The main body of a hydraulic piston pump carries the shaft's front end and a tilting plate, and hangs on the engine. Datum: where shaft axis (x, forward) and tilt axis (y) cross; z is up.

- Front: SAE A flange at x = 69.5, pilot 82.52 × 6.35, bolts at z = ±53.2.
- Shaft: needle bearing 32 × 20 from x = 36.7; thrust bearing and seal, 42 across, from x = 58.5.
- Sides: covers at y = ±69, spigots 70.45, three 1/4-20 screws on an 88.6 circle.
- Rear: gasketed cover at x = −59.5, four 5/16-18 screws at (±47, ±40.5), 6 mm dowels at (±51.5, −29).
- The plate sweeps a 49 radius about y. Flats on its back must stop at x = 36, z = ±30, for 17° of tilt.
- Drains 3/4-16, top and bottom.
- Plate load 28.5 kN forward, up to 17 kN at one cover; rear screws up to 9 kN each.
- Oil at 2 bar; low weight; 6,000 a year.

The housing holds only 2 bar, but it carries 28.5 kN from the side covers back to the rear screws. Aluminium A356 in the T6 state does that at low weight, and 6,000 a year pays for a steel die. The die halves part on the middle plane, so the outside has draft from there. The case is open to the rear for a slide, and a second slide forms the nose.

On the middle plane, the case radius of 51 clears the plate's sweep by 2 mm. The cast front wall stands at x = 37, and two pads are spot-faced back to 36 as stops: 0.2 mm of casting error at 30 mm from the axis would shift the tilt by 0.4°.

The 5/16 threads are 20 mm deep and the screws reach 16 mm in, 2 diameters, because aluminium threads are weak. The needle bearing's seat is 31.95, a tighter press than in iron, since aluminium grows more when hot. The flange bolts sit in slots open to the outside.

The model, in CadQuery:

```python
"""Housing."""

import math
import cadquery as cq


def tan(angle):
    return math.tan(math.radians(angle))


def polar(length, angle):
    return length * math.cos(math.radians(angle)), length * math.sin(math.radians(angle))


# threads: diameter, pitch, drill
UNC_1_4 = (6.35, 1.27, 5.1)
UNC_5_16 = (7.94, 1.411, 6.6)
# ports: thread, mouth, seat, length
SAE_8 = ((19.05, 1.588, 17.5), 20.6, 2.5, 14.5)  # 3/4-16
SEAT_ANGLE = 15
DRILL_POINT = 140
DRAFT = 2
BLEND = 2
DIE_STOCK = 1.5
PRESS = 0.03
PILOT_D, PILOT_L, BOLT_SPAN, BOLT_SLOT = 82.52, 6.35, 106.4, 12
FLANGE_X, FLANGE_T, FLANGE_R, FLANGE_TIP = 69.5, 15.5, 48.5, 65
NOSE_X = FLANGE_X + PILOT_L
PILOT = [(PILOT_D - 2, NOSE_X), (PILOT_D, NOSE_X - 1), (PILOT_D, FLANGE_X)]
FLANGE_POCKET, FLANGE_POCKET_DEPTH = [(10, 45.5, 1.5), (25.5, 40, 1.5), (12, 64, 1.8)], 7
NOSE_RECESS = (55, 72, 5)  # inner and outer diameter, depth
REAR_X, BODY_X, TOWER_X, DOME_R, NECK_Z = -59.5, 18.5, 4.5, 60, 41
BODY = [(0, -58.5, 0), (56, -50, 10.5), (65.5, 0, 80), (56, 50, 10.5), (0, 57.5, 0)]
TOWER = [(0, 45, 0), (34, 45, 0), (23.5, 77.5, 2), (0, 78.5, 0)]
DRAIN_BOSS_R, DRAIN_SPOT, DRAIN_DEPTH = 21, 30, 32
TOP_DRAIN, BOTTOM_DRAIN = (8, 0, 77), (-34, 0, -69.5)
CASE_R, CASE_WALL_X, CASE_WALL_D = 51, 37, 74  # the wall stands clear of the swashplate
STOP_X, STOP_Z, STOP_D, STOP_SPOT = 36, 30, 12, 15  # two spot-faced pads on the wall are the swashplate's stops
STOPS = [(STOP_X, 0, STOP_Z), (STOP_X, 0, -STOP_Z)]
NECK_CORE = (31.5, 10, 32, 18)  # radius, width, angle each way, depth
TOWER_ROOM, TOWER_ROOM_X = [(0, 40, 0), (26.5, 40, 0), (19.5, 64.5, 4), (0, 64.5, 0)], -9
BAY = [(0, -27, 0), (40, -27, 0), (59.5, -14, 8), (59.5, 14, 8), (40, 27, 0), (0, 27, 0)]  # room to swing the swashplate in
TIE_Y, TIE_Z, TIE_DEPTH = 47, 40.5, 20
TIES = [(y, z) for z in (TIE_Z, -TIE_Z) for y in (-TIE_Y, TIE_Y)]
DOWELS = [(51.5, -29), (-51.5, -29)]
DOWEL_D = 6
DOWEL_IN = 9.5
PRY_SLOT, PRY_SLOT_W, PRY_SLOT_DEPTH = [(62.7, -27.5), (61.9, -32)], 10, 3  # the notches that the endcover is levered off by
SEAL_BORE, THRUST_X, RELIEF_D, RELIEF_X = 42, 58.5, 36, 56.5
NOSE_GROOVE = (44.5, 71.3, 1.85)  # for DIN 472: diameter, station, width
BIG_NEEDLE = (25, 32, 20)
DOWEL_SEAT = DOWEL_D - PRESS
NOSE_SEAT = BIG_NEEDLE[1] - 0.05  # tighter in aluminium, which grows more when hot
NOSE_BORE = [(NOSE_SEAT, CASE_WALL_X - 1), (NOSE_SEAT, RELIEF_X), (RELIEF_D, RELIEF_X), (RELIEF_D, THRUST_X),
             (SEAL_BORE, THRUST_X), (SEAL_BORE, NOSE_X - 0.8), (SEAL_BORE + 0.8, NOSE_X)]
SIDE_Y = 69
COVER_R = 44.3
EAR_R = 12.5
COVER_SCREW_DEPTH = 16
COVER_SCREWS = [polar(COVER_R, a) for a in (0, 120, 240)]
SIDE_BORE = 70.5
SIDE_LEAD = [(SIDE_BORE + 2, 0), (SIDE_BORE, -2.5)]  # for the O-ring
SIDES = (-1, 1)


def turned(*profile):
    """The solid of revolution of a closed profile."""
    (d, z), *others = profile
    line = cq.Workplane("XZ").moveTo(d / 2, z)
    for d, z, *radius in others:
        line = line.radiusArc((d / 2, z), -radius[0]) if radius else line.lineTo(d / 2, z)
    return line.close().revolve(360, (0, 0, 0), (0, 1, 0))


def spun(profile):
    """A turned profile, closed along its axis."""
    return turned((0, profile[0][1]), *profile, (0, profile[-1][1]))


def groove(inside, outside, start, width):
    return turned((inside, start), (outside, start), (outside, start + width), (inside, start + width))


def drilled(d, depth, point=DRILL_POINT):
    """The room of a drilled hole, down from z = 0."""
    return turned((0, 0), (d, 0), (d, -depth), (0, -depth - d / 2 * tan(90 - point / 2)))


def tapped(thread, length):
    d, pitch, drill = thread
    return spun([(d, 0), (d, -length)]).union(drilled(drill, length + 3 * pitch))


def reamed(d, depth):
    return drilled(d, depth, 180).union(drilled(round(d - 0.2, 1), depth + 1))


def port_room(port, depth):
    """A port: the O-ring's cone at its mouth, a chamfer down to the tap drill, the thread and the drilled hole."""
    (thread_d, _, drill), mouth, seat, length = port
    d = mouth - 2 * seat * tan(SEAT_ANGLE)
    cone = spun([(mouth, 0), (d, -seat), (drill, -seat - (d - drill) / 2)])
    return cone.union(spun([(thread_d, 0), (thread_d, -length)])).union(drilled(drill, depth))


def facing(at, way):
    """The place whose z points that way."""
    return cq.Plane(at, (0, 1, 0) if way[0] else (1, 0, 0), way)


def placed(tool, *places):
    """The tool, once at each of those places."""
    return cq.Workplane(obj=cq.Compound.makeCompound([tool.val().moved(place.location) for place in places]))


def rounded(corners):
    """A polygon with a radius at each corner."""
    face = cq.Face.makeFromWires(cq.Wire.makePolygon([cq.Vector(x, y, 0) for x, y, _ in corners], close=True))
    for x, y, radius in corners:
        if radius:
            corner = min(face.Vertices(), key=lambda v: math.hypot(v.X - x, v.Y - y))
            face = face.fillet2D(radius, [corner])
    return face


def drafted(place, outline, length, angle=0):
    """A prism that rises from that place and narrows."""
    return cq.Workplane(obj=cq.Solid.extrudeLinear(outline, cq.Vector(0, 0, length), angle).moved(place.location))


def both_sides(half):
    """The corners of a half outline and of its mirror image."""
    right = [corner for corner in half if corner[0]]
    return right + [(-x, y, radius) for x, y, radius in reversed(right)]


def kidney(radius, width, angle, depth, draft):
    """A curved slot that rises from z = 0 and narrows, with its middle on the x axis."""
    foot, top = width / 2, width / 2 - depth * tan(draft)
    middle = (
        cq.Workplane("XZ")
        .polyline([(radius - foot, 0), (radius + foot, 0), (radius + top, depth), (radius - top, depth)])
        .close()
        .revolve(2 * angle, (0, 0, 0), (0, 1, 0))
        .rotate((0, 0, 0), (0, 0, 1), -angle)
    )
    end = (
        cq.Workplane("XZ", origin=(radius, 0, 0))
        .polyline([(0, 0), (foot, 0), (top, depth), (0, depth)])
        .close()
        .revolve(180, (0, 0, 0), (0, 1, 0))
        .rotate((0, 0, 0), (0, 0, 1), angle)
    )
    return middle.union(end).union(end.mirror("XZ"))


def off_middle(edges):
    """The edges of a half casting that don't lie in its middle plane."""
    return [e for e in edges if e.BoundingBox().ymax > 0.01]


def leaning(x):
    """A plane across the shaft that has draft toward +y."""
    return cq.Plane((x, 0, 0), (0, 0, 1), (1, tan(DRAFT), 0))


def trimmed(body, plane):
    """What a body has below a plane."""
    return body.cut(cq.Workplane(plane).rect(400, 400).extrude(200))


def joined(body, other, radius, top=math.inf):
    """The union of two half castings, with a fillet where they meet below that top."""
    old = cq.Compound.makeCompound(body.edges().vals() + other.edges().vals())
    both = body.union(other)
    meeting = [
        e for e in off_middle(both.edges().vals())
        if e.BoundingBox().zmax < top
        and all(old.distance(cq.Vertex.makeVertex(*p.toTuple())) > 1e-3 for p in e.positions([0.3, 0.6]))
    ]
    return both.newObject(meeting).fillet(radius)


def flange_outline():
    x, y = polar(FLANGE_TIP, 30 + math.degrees(math.acos(FLANGE_R / FLANGE_TIP)))
    outline = (
        cq.Workplane()
        .moveTo(*polar(FLANGE_R, -30))
        .threePointArc((FLANGE_R, 0), polar(FLANGE_R, 30))
        .lineTo(x, y)
        .threePointArc((0, FLANGE_TIP), (-x, y))
        .lineTo(*polar(FLANGE_R, 150))
        .threePointArc((-FLANGE_R, 0), polar(FLANGE_R, 210))
        .lineTo(-x, -y)
        .threePointArc((0, -FLANGE_TIP), (x, -y))
        .close()
    )
    face = cq.Face.makeFromWires(outline.val())
    return face.fillet2D(12, [v for v in face.Vertices() if abs(v.Y) > FLANGE_R])


def cover_outline(grown=0):
    middle, ear = COVER_R + grown, EAR_R + grown
    half = math.degrees(math.acos((middle**2 + COVER_R**2 - ear**2) / (2 * middle * COVER_R)))
    outline = cq.Workplane().moveTo(*polar(middle, -half))
    for a in (0, 120, 240):
        outline = (
            outline
            .threePointArc(polar(COVER_R + ear, a), polar(middle, a + half))
            .threePointArc(polar(middle, a + 60), polar(middle, a + 120 - half))
        )
    face = cq.Face.makeFromWires(outline.close().val())
    return face.fillet2D(12 - grown, face.Vertices())


def housing_prism(corners, front_x, edge):
    prism = drafted(facing((REAR_X - DIE_STOCK, 0, 0), (1, 0, 0)), rounded(corners), FLANGE_X - REAR_X)
    prism = trimmed(prism, leaning(front_x))
    return prism.newObject(off_middle(prism.faces(">X").edges().vals())).fillet(edge)


def drain_boss(x, crown):
    up = math.copysign(1, crown)
    slope = (TOWER[3][1] - TOWER[2][1]) / TOWER[2][0]
    boss = cq.Workplane(origin=(x, 0, crown)).cylinder(80, DRAIN_BOSS_R)
    boss = trimmed(boss, cq.Plane((0, 0, crown), (1, 0, 0), (0, slope, up)))
    boss = trimmed(boss, "XZ")
    return boss.newObject(off_middle(boss.faces(">Z" if up > 0 else "<Z").edges().vals())).fillet(1.5)


def housing_nose():
    nose = drafted(facing((BODY_X + 2, 0, 0), (1, 0, 0)), flange_outline(), FLANGE_X + DIE_STOCK - BODY_X - 2)
    nose = trimmed(nose.faces(">X").edges().fillet(3.5), "XZ")
    for up in (-1, 1):  # the flats behind the flange, for the bolt heads
        flat = rounded([(0, -20, 5), (0, 20, 5), (-60, 20, 0), (-60, -20, 0)])
        place = facing((FLANGE_X - FLANGE_T + 1.2, FLANGE_TIP, up * (NECK_Z + 19)), (0, -1, 0))
        nose = nose.cut(drafted(place, flat, FLANGE_TIP + 1, 1.2))
    return nose


def housing_outside():
    half = joined(housing_prism(BODY, BODY_X, BLEND), housing_prism(TOWER, TOWER_X, 1.5), 4)
    rim = BODY[-1][1] - 2.5
    dome = (
        cq.Workplane("XZ")
        .lineTo(DOME_R, 0)
        .radiusArc((math.sqrt(DOME_R**2 - rim**2), rim), -DOME_R)
        .lineTo(0, rim)
        .close()
        .revolve(180, (0, 0, 0), (-1, 0, 0))
    )
    half = joined(half.union(dome), housing_nose(), BLEND)
    cover = drafted(facing((0, 0, 0), (0, 1, 0)), cover_outline(SIDE_Y * tan(1.5)), SIDE_Y + DIE_STOCK, 1.5)
    half = joined(half, cover, BLEND)
    half = joined(half, drain_boss(TOP_DRAIN[0], TOWER[3][1]), 1.2, top=70)
    half = joined(half, drain_boss(BOTTOM_DRAIN[0], BOTTOM_DRAIN[2] - 1.5), 3)
    pilot = spun([(PILOT_D + 2 * DIE_STOCK + 0.6, 0), (PILOT_D + 2 * DIE_STOCK, PILOT_L + DIE_STOCK)])
    return half.union(half.mirror("XZ")).union(placed(pilot, facing((FLANGE_X, 0, 0), (1, 0, 0))))


def case_room():
    # The case, open to the rear, with the tower and the neck cored out
    start, (radius, width, angle, depth) = REAR_X - DIE_STOCK, NECK_CORE
    rear = facing((start, 0, 0), (1, 0, 0))
    case = spun([(2 * CASE_R + 3.5, start), (2 * CASE_R, 5), (CASE_WALL_D, CASE_WALL_X, CASE_R - 5)])
    core = kidney(radius, width, angle, depth, 3)
    room = (
        placed(case, cq.Plane((0, 0, 0), (0, 0, 1), (1, 0, 0)))
        .union(drafted(rear, rounded(both_sides(TOWER_ROOM)), TOWER_ROOM_X - start, DRAFT))
        .union(drafted(rear, rounded(both_sides(BAY)), -25 - start, 1.5))
        .union(placed(core, *[cq.Plane((CASE_WALL_X, 0, 0), (0, side, 0), (1, 0, 0)) for side in SIDES]))
    )
    stop = spun([(STOP_D, -DIE_STOCK), (STOP_D + 0.5, CASE_WALL_X - STOP_X)])
    return room.cut(placed(stop, *[facing(at, (1, 0, 0)) for at in STOPS]))


def nose_room():
    """The pockets of the flange, the recess in the pilot, and the cored bore."""
    front, (inner, outer, depth) = NOSE_X + DIE_STOCK, NOSE_RECESS
    pocket = drafted(facing((FLANGE_X + DIE_STOCK, 0, 0), (-1, 0, 0)), rounded(FLANGE_POCKET), FLANGE_POCKET_DEPTH + DIE_STOCK, 4)
    pockets = pocket.union(pocket.mirror("XZ"))
    pockets = pockets.union(pockets.mirror("XY"))
    floor = NOSE_X - depth
    recess = turned((inner - 0.5, front), (inner + 0.5, floor + 1.5), (inner + 3.5, floor, 1.6),
                    (outer - 3.5, floor), (outer - 0.5, floor + 1.5, 1.6), (outer + 0.5, front))
    bore = BIG_NEEDLE[1] - 2 * DIE_STOCK
    cored = spun([(bore - 1.6, CASE_WALL_X), (bore, THRUST_X + DIE_STOCK),
                  (SEAL_BORE - 2 * DIE_STOCK - 1.2, THRUST_X + DIE_STOCK), (SEAL_BORE - 2 * DIE_STOCK, front)])
    shaft = facing((0, 0, 0), (1, 0, 0))
    return pockets.union(placed(recess, shaft)).union(placed(cored, shaft))


housing = housing_outside().cut(case_room()).cut(nose_room())

# the machined faces
shaft = facing((0, 0, 0), (1, 0, 0))
bolt_slots = (
    cq.Workplane("YZ", origin=(FLANGE_X, 0, 0))
    .pushPoints([(0, side * (BOLT_SPAN / 2 + 10)) for side in SIDES])
    .slot2D(20 + BOLT_SLOT, BOLT_SLOT, 90)
    .extrude(-FLANGE_T - 1)
)
stop_spot = cq.Workplane().circle(STOP_SPOT / 2).extrude(2 * DIE_STOCK)
side_bore = spun([(SIDE_BORE, -SIDE_Y + 20), *SIDE_LEAD[::-1], (120, 0), (120, 5)])
housing = (
    housing
    .cut(placed(spun([(200, REAR_X - 5), (200, REAR_X)]), shaft))
    .cut(placed(turned(*PILOT, (150, FLANGE_X), (150, 90), (0, 90), (0, NOSE_X)), shaft))
    .cut(placed(spun(NOSE_BORE).union(groove(RELIEF_D, *NOSE_GROOVE)), shaft))
    .cut(placed(stop_spot, *[facing(at, (-1, 0, 0)) for at in STOPS]))
    .cut(bolt_slots)
    .cut(placed(side_bore, *[facing((0, side * SIDE_Y, 0), (0, side, 0)) for side in SIDES]))
    .cut(placed(tapped(UNC_1_4, COVER_SCREW_DEPTH),
                *[facing((x, side * SIDE_Y, z), (0, side, 0)) for side in SIDES for x, z in COVER_SCREWS]))
)

# drain ports, and the holes in the rear face
drains = [facing(TOP_DRAIN, (0, 0, 1)), facing(BOTTOM_DRAIN, (0, 0, -1))]
housing = (
    housing
    .cut(placed(cq.Workplane().circle(DRAIN_SPOT / 2).extrude(5), *drains))
    .cut(placed(port_room(SAE_8, DRAIN_DEPTH), *drains))
    .cut(placed(tapped(UNC_5_16, TIE_DEPTH), *[facing((REAR_X, y, z), (-1, 0, 0)) for y, z in TIES]))
    .cut(placed(reamed(DOWEL_SEAT, DOWEL_IN + 1), *[facing((REAR_X, y, z), (-1, 0, 0)) for y, z in DOWELS]))
)
(y1, z1), (y2, z2) = PRY_SLOT
for side in SIDES:
    housing = housing.cut(
        cq.Workplane("YZ", origin=(REAR_X, side * (y1 + y2) / 2, (z1 + z2) / 2))
        .slot2D(math.hypot(y1 - y2, z1 - z2) + PRY_SLOT_W, PRY_SLOT_W, math.degrees(math.atan2(z1 - z2, side * (y1 - y2))))
        .extrude(PRY_SLOT_DEPTH)
    )

result = housing
```
